Background: in the flooded gearbox of a water-driven pool cleaner, one shaft carries two gears that turn with it and three parts that must turn freely on it.

Along the shaft, from the face of the inner gear plate:
- 0 and 48.8 mm: faces of the two plates, each with a blind bearing hole of 3.2 mm, 4.4 mm deep
- 0.2 to 16.9 mm: a gear that passes the drive on, square bore of 3.8 mm
- 17.1 to 36.7 mm: a rocker, a lever and a free gear, all with 5.2 mm bores
- 36.9 to 48.6 mm: the driving gear, square bore of 3.8 mm

Other needs:
- 0.9 N m between the two gears if the drive jams on the strongest pump
- every part slides on from one end or the other
- chlorinated water, fine grit, no oil
- 100,000 a year

Two gears need a positive drive and three parts need a round seat, so the shaft changes section along its length: square, round, square, with a thin journal at each end.

At this volume it is cold headed from stainless 316 wire, which forms the squares without milling. The round is 5 mm, from 16.9 to 36.8 mm, and gives the free parts 0.2 mm of play. The squares are 3.7 mm across flats, with their corners kept to the same 5 mm circle. The parts therefore slide over them.

The square is the weakest section that carries torque: 4.81 × 900 / 3.7³ = 85 MPa in shear with the drive jammed, which 316 stands.

The journals are 3 mm across and 4.2 mm long. Their shoulders stand 0.2 mm from each plate and keep the shaft in place endways, while the tips stay clear of the bottoms of the holes. The overall length is 56.8 mm.

The part in build123d (millimetres):

```python
"""Lay shaft. Z runs along it from its tip in the inner gear plate; that plate's face lies at z = 4."""

import functools
from math import radians, tan
from build123d import *

WALL = 2.4
DRAFT = 1
RIB_DRAFT = 0.6
GAP = 0.3  # the chamfer on each tip
SLIP = 0.1  # endways, between the round and the driving gear
SMALL_W = 6
IDLER_W = 14.5
END_PLAY = 0.2
STAGE = 5.7  # from one pinion to the next
SHAFT_D = 5
TIP_D = 3
SQUARE = 3.7
BUSH_DEPTH = 4.4
CHAMBER_X = 21
PLATE_GAP = 0.7
ROCKER_T = 3
CHEEK_T = 2
CAM_W = 5


def lean(height, angle=DRAFT):
    return height * tan(radians(angle))


PARTITION_X = CHAMBER_X + WALL
INNER_PLATE_X = PARTITION_X + PLATE_GAP
CHEEK_X = INNER_PLATE_X + WALL + END_PLAY
IDLER_X = CHEEK_X + CHEEK_T + END_PLAY
ROCKER_X = IDLER_X + IDLER_W + END_PLAY
TRIP_X = ROCKER_X + ROCKER_T + END_PLAY + CAM_W / 2  # the lever's middle
TIMER_X = [TRIP_X + CAM_W / 2 + END_PLAY + k * STAGE for k in range(4)]  # the inner faces of four pinions, by turns on this shaft and on the one beside it
TIP_L = BUSH_DEPTH - END_PLAY
LAY_SHAFT_X = CHEEK_X - TIP_L
SHAFT_END_X = TIMER_X[3] + SMALL_W + TIP_L
KEEP = Mode.INTERSECT


def drafted(sketch, z0, z1, angle=DRAFT):
    """The sketch, laid at z0 and narrowing toward z1."""
    solids = [Solid.extrude(face.moved(Pos(0, 0, z0)), (0, 0, z1 - z0)) for face in sketch.faces()]
    if angle:
        neutral = Plane((0, 0, z0), z_dir=(0, 0, z1 - z0))
        solids = [s.draft([f for f in s.faces() if abs(f.normal_at().Z) < 0.5], neutral, angle) for s in solids]
    return Compound(solids)


def block(x0, x1, y0, y1, z0, z1, r=0, angle=DRAFT):
    """A box that narrows from z0 toward z1."""
    with BuildSketch() as outline:
        with Locations(((x0 + x1) / 2, (y0 + y1) / 2)):
            Rectangle(abs(x1 - x0), abs(y1 - y0))
        if r:
            fillet(outline.vertices(), r)
    return drafted(outline.sketch, z0, z1, angle)


def post(d, z0, z1, at=(0, 0), angle=RIB_DRAFT):
    """A round of diameter d at z0 that narrows toward z1; with a negative angle it widens."""
    plane = Plane((*at, z0), x_dir=(1, 0, 0), z_dir=(0, 0, z1 - z0))
    if not angle:
        return Solid.make_cylinder(d / 2, abs(z1 - z0), plane)
    return Solid.make_cone(d / 2, d / 2 - lean(abs(z1 - z0), angle), abs(z1 - z0), plane)


def turned(*points):
    """A solid of revolution about Z from its half section (r, z)."""
    return Solid.revolve(Face(Wire.make_polygon([(r, 0, z) for r, z in points])), 360, Axis.Z)


def shaft_profile(length):
    r, tip = SHAFT_D / 2, TIP_D / 2
    return [(0, 0), (tip - GAP, 0), (tip, GAP), (tip, TIP_L), (r, TIP_L), (r, length - TIP_L), (tip, length - TIP_L), (tip, length - GAP), (tip - GAP, length), (0, length)]


def squared_shaft(length, round_part):
    """A journal at each end, then a square for a gear; the middle is round."""
    half = SQUARE / 2
    with BuildPart() as shaft:
        add(turned(*shaft_profile(length)))
        add(block(-half, half, -half, half, 0, length, angle=0), mode=KEEP)
        add(post(SHAFT_D, *round_part, angle=0))
    return shaft.part


LAY_SHAFT_L = SHAFT_END_X - LAY_SHAFT_X
LAY_ROUND = (ROCKER_X - END_PLAY - LAY_SHAFT_X, TIMER_X[2] - SLIP - LAY_SHAFT_X)


@functools.cache
def make_lay_shaft():
    return squared_shaft(LAY_SHAFT_L, LAY_ROUND)


result = make_lay_shaft()
```
